A welding robot's turret must be halted just past ±170° of turn. A hardened pin hangs from the turret; this part stands on the fixed base and meets it. Heights count from the base's underside, widths from its middle.

- Base seat: flat, 127 mm behind the turning axis, about 90 mm wide, from 130 to 225 mm high; four M12 threads at ±28 mm, at 150 and 183 mm
- Pin: 20 mm across, 146 mm from the axis, its lower end at 246 mm
- Rubber pads, 30 × 20 × 3 mm, are glued where the pin strikes from either side
- Turret's underside passes at 270 mm; a round gear case of 123 mm radius turns in front
- Drive's peak torque: 1,350 N m, to be borne without damage
- In a full-speed crash this part may be spent, but not the base
- 40 a year

The drive pushes with 1,350 N m / 0.146 m = 9.2 kN, and a crash with much more. I want a piece that holds the first and bends under the second, so it is tough S355 plate, laser cut, and bolted on for renewal.

It is 30 mm thick, the pads' length, and lies flat on the seat, 4 mm clear of the gear case. A body 88 mm wide takes the four screws. From it a tooth 18 mm wide rises to 267 mm, 3 mm below the turret.

The pin presses at about 254 mm, some 45 mm above the tooth's root: 9.2 kN × 45 mm / 1,620 mm³ = 256 MPa, below the steel's yield of about 345 at this thickness. Sloped shoulders and 4 mm radii keep the root from tearing when it does bend.

Half the tooth, a pad and half the pin add up to 22 mm, so contact comes 8.7° short of straight behind, at 171.3°.

The part in FreeCAD (millimetres):

```python
"""Stop plate, drawn lying flat: x runs across it from its middle, y is the height over the base's underside, and z its thickness, with the seat's side at z = 30."""

import FreeCAD as App
import Part
from FreeCAD import Vector

CLEAR = {3: 3.4, 4: 4.5, 5: 5.5, 6: 6.6, 8: 9, 10: 11, 12: 13.5, 16: 18, 20: 22}
STOP_T = 30
STOP_SCREWS = [(y, z) for y in (-28, 28) for z in (150, 183)]
STOP_PLATE = [(44, 135), (44, 198), (19, 198), (9, 208), (9, 267)]
STOP_CORNER = 4

points = STOP_PLATE + [(-y, z) for y, z in STOP_PLATE[::-1]]
thickness = STOP_T
radius = STOP_CORNER
holes = [(STOP_SCREWS, CLEAR[12])]

outline = Part.makePolygon([Vector(x, y, 0) for x, y in points + points[:1]])
part = Part.Face(outline).extrude(Vector(0, 0, thickness))
upright = [e for e in part.Edges if e.BoundBox.ZLength > thickness / 2]
part = part.makeFillet(radius, upright)

for where, d in holes:
    part = part.cut([Part.makeCylinder(d / 2, thickness, Vector(x, y, 0)) for x, y in where])

result = part
Part.show(result)
```
